Design the plunger between a ball caster and its spring on a serving cart. Heights are from the floor, with the caster at rest.

The ball unit's shoulder is at 20 mm; an M6 stud, 8 mm long, stands up from it. The plunger slides in a plain bore of 9.4 mm in a plastic leg, unlubricated. A coil spring of 8.8 mm outside diameter stands on its top end, which must be at 53. The spring pushes 25 N at rest and 52 N at full rise.

A fixed steel pin, 3 mm thick, crosses the bore at 46. It keeps the plunger from falling out: the caster may drop 1 mm and no more. It must not hinder the 9 mm rise, which ends when the ball unit meets the leg. Dust and the odd spill reach it. We build ten carts a year, with one plunger each.

Brass slides dry in plastic, does not rust from a spill, and can be had as drawn 9 mm bar. The outside therefore needs no turning, and it leaves 0.2 mm a side in the bore. The piece is 33 mm long, from 20 to 53, with 0.3 mm chamfers at its ends.

An M6 thread, 10 mm deep, takes the 8 mm stud down to its shoulder.

The pin runs in a cross slot 3.2 mm wide, milled from 35.1 to 48.5. When the caster drops 1 mm, the slot's upper end lands on the pin. At full rise 0.4 mm is still free below the pin, so the ball unit meets the leg first and the slot never takes that blow.

Solid metal is left on both sides of the slot: 5.1 mm above the thread and 4.5 mm under the spring. Beside it about 35 mm² remains, so 52 N makes only 1.5 MPa.

The part in CadQuery (millimetres):

```python
"""Caster stem."""

import cadquery as cq

PLAY = 0.3
FOOT_Z = 24
FOOT_T = 5
CASTER_H = 20
BUMP = FOOT_Z + FOOT_T - CASTER_H
DROOP = 1
STEM_D = 9
STEM_TOP = 53
STEM_SLOT = 3.2
STUD_D = 6
STUD_LONG = 8
PIN_D = 3
PIN_Z = 46

STEM_SLOT_ENDS = (PIN_Z - BUMP - PLAY, PIN_Z + DROOP - (STEM_SLOT - PIN_D) / 2)  # centres; the upper end stops the stem on the pin
STUD_TAP = STUD_LONG + 2

slot = (
    cq.Workplane("XZ")
    .center(0, sum(STEM_SLOT_ENDS) / 2)
    .slot2D(STEM_SLOT_ENDS[1] - STEM_SLOT_ENDS[0] + STEM_SLOT, STEM_SLOT, 90)
    .extrude(STEM_D, both=True)
)

stem = (
    cq.Workplane("XY", origin=(0, 0, CASTER_H))
    .circle(STEM_D / 2)
    .extrude(STEM_TOP - CASTER_H)
    .edges("%CIRCLE")
    .chamfer(PLAY)
    .faces("<Z")
    .workplane()
    .hole(STUD_D, STUD_TAP)
    .cut(slot)
)

result = stem
```
